A moving cart drags a cable chain by an arm that sticks out sideways from a corner post, and this part joins the arm to the post. Take as datum the point where the arm's axis meets the post's outer face. The post is upright, 45 mm square, with its axis 22.5 mm inboard. The arm is level, also 45 mm square, and starts at the datum. Their rear faces are flush, and each has a 10 mm slot along its middle for M8 nuts.

A frame bar crosses 42.5 mm below the arm's axis and must stay clear. The chain hangs 235 mm out. It can load the arm with 65 N downwards and 65 N along the track, in either direction. The room is indoors and wiped down. Quantity is six a year.

Both rear faces are flush, so one flat plate can span them. I make it from 10 mm stainless 304, laser cut, with four drilled 9 mm holes.

Two screws sit in the post's slot, 36 mm apart in height, and two in the arm's slot, 50 mm apart. Each member therefore resists turning through a pair of screws. The 65 N at 257 mm from the post's axis gives 17 N m, or about 465 N on each post screw.

Pull along the track bends the plate across its thin direction, and that justifies the thickness. Through the two post holes 46 mm of its height is left, so 16.7 N m gives 22 MPa.

The lower edge stops 36 mm below the arm's axis, 6.5 mm clear of the frame bar. Towards its outer end the plate narrows to 30 mm, because the moment it carries falls as the arm's screws take over.

The model, in CadQuery:

```python
"""Tow plate. The origin lies 32.5 mm behind the datum, on the plate's rear face; x points out along the arm, y up and z forwards to the post."""

import cadquery as cq

BAR = 45
TOW_PLATE_T = 10
CLEAR = {3: 3.4, 4: 4.5, 5: 5.5, 6: 6.6, 8: 9, 10: 11, 12: 13.5}


def tow_plate_holes():
    return [(-BAR / 2, -22), (-BAR / 2, 14), (20, 0), (70, 0)]


plate = (
    cq.Workplane("XY")
    .polyline([(-42, -36), (0, -36), (86, -15), (86, 15), (0, 28), (-42, 28)])
    .close()
    .extrude(TOW_PLATE_T)
    .edges("|Z")
    .fillet(4)
    .faces(">Z")
    .workplane(origin=(0, 0, 0))
    .pushPoints(tow_plate_holes())
    .hole(CLEAR[8])
)

result = plate
```
